- Brings current from a feedthrough pin to the rear heater of a vacuum furnace. Two per cell, 120 a year.
- Heights count from the pin's end. The pin is 2.4 mm across, at radius 32.25 mm from the furnace axis.
- On the pin's line follow a clamping barrel of 2.5 mm bore, up to 8.5 mm; an insulating tube of 2.6 mm bore, up to 118.7 mm; and a ceramic ring with a 2.6 mm hole, from 119.5 to 120.5 mm. The lead enters all three from the front.
- The heater is tantalum foil, 0.1 mm thick, with its outside at radius 28.55 mm. It stands on that ring.
- The next ring, at 139.5 mm, has no hole for this lead.
- 2.9 ohm heater, up to 65 V, so 22 A.
- Up to 1,650 °C at the foil, in high vacuum.

Pin and heater do not line up: a straight 2.4 mm lead would pass 2.5 mm outside the foil. So the lead steps inwards by 2.5 mm, at 22°, and its side then lies against the foil. The last 6 mm is straight, for spot welds.

The step starts just in front of the ceramic ring. Everything behind it is straight, because it has to slide through ring, tube and barrel. The lead is 134.5 mm long from end to end. It starts 1 mm from the pin, has 7.5 mm in the barrel, and stops 4 mm short of the next ring.

It is tantalum wire, like the foil, so like is welded to like. The diameter matches the pin, so one plain bore clamps both. Even if it were as hot as the foil throughout, it would have 0.74e-6 × 0.1345 / 4.5e-6 = 0.022 ohm, and lose 22² × 0.022 = 11 W.

Both bends have a 4 mm centreline radius and lie in one plane.

The model, in FreeCAD:

```python
"""Base lead.

The model's origin is the lead's rear end, 1 mm in front of the pin's end; the furnace axis lies toward -x.
BASE_HEATER_Z, BARREL_Z, LEAD_Z and JOGGLE_Z count from the flange's sealing face, 35.5 mm behind the pin's end.
"""

import math
import FreeCAD as App
import Part
from FreeCAD import Vector

BASE_HEATER_Z = 156
LEAD_LAP = 6
PIN_D = 2.4
PIN_GAP = 0.5
JOGGLE, JOGGLE_ANGLE, JOGGLE_R, JOGGLE_L = 2.5, 22, 4, 7  # the heater lies inside the pins' circle
BARREL_Z = 36
LEAD_Z = BARREL_Z + PIN_GAP
JOGGLE_Z = BASE_HEATER_Z + 2
BASE_LEAD_L = JOGGLE_Z + JOGGLE_L + LEAD_LAP - LEAD_Z

knee = JOGGLE_Z - LEAD_Z
angle = math.radians(JOGGLE_ANGLE)
trim = JOGGLE_R * math.tan(angle / 2)  # from a corner of the path to the end of its bend

# centres of the two bends
c1 = Vector(-JOGGLE_R, 0, knee - trim)
c2 = Vector(JOGGLE_R - JOGGLE, 0, knee + JOGGLE / math.tan(angle) + trim)

# from the bend centres to the start, middle and end of the turn
r0, r1, r2 = (Vector(JOGGLE_R * math.cos(a), 0, JOGGLE_R * math.sin(a)) for a in (0, angle / 2, angle))

path = Part.Wire([
    Part.LineSegment(Vector(0, 0, 0), c1 + r0).toShape(),
    Part.Arc(c1 + r0, c1 + r1, c1 + r2).toShape(),
    Part.LineSegment(c1 + r2, c2 - r2).toShape(),
    Part.Arc(c2 - r2, c2 - r1, c2 - r0).toShape(),
    Part.LineSegment(c2 - r0, Vector(-JOGGLE, 0, BASE_LEAD_L)).toShape(),
])
profile = Part.Wire([Part.makeCircle(PIN_D / 2)])
lead = path.makePipeShell([profile], True, False)

result = lead
Part.show(result)
```
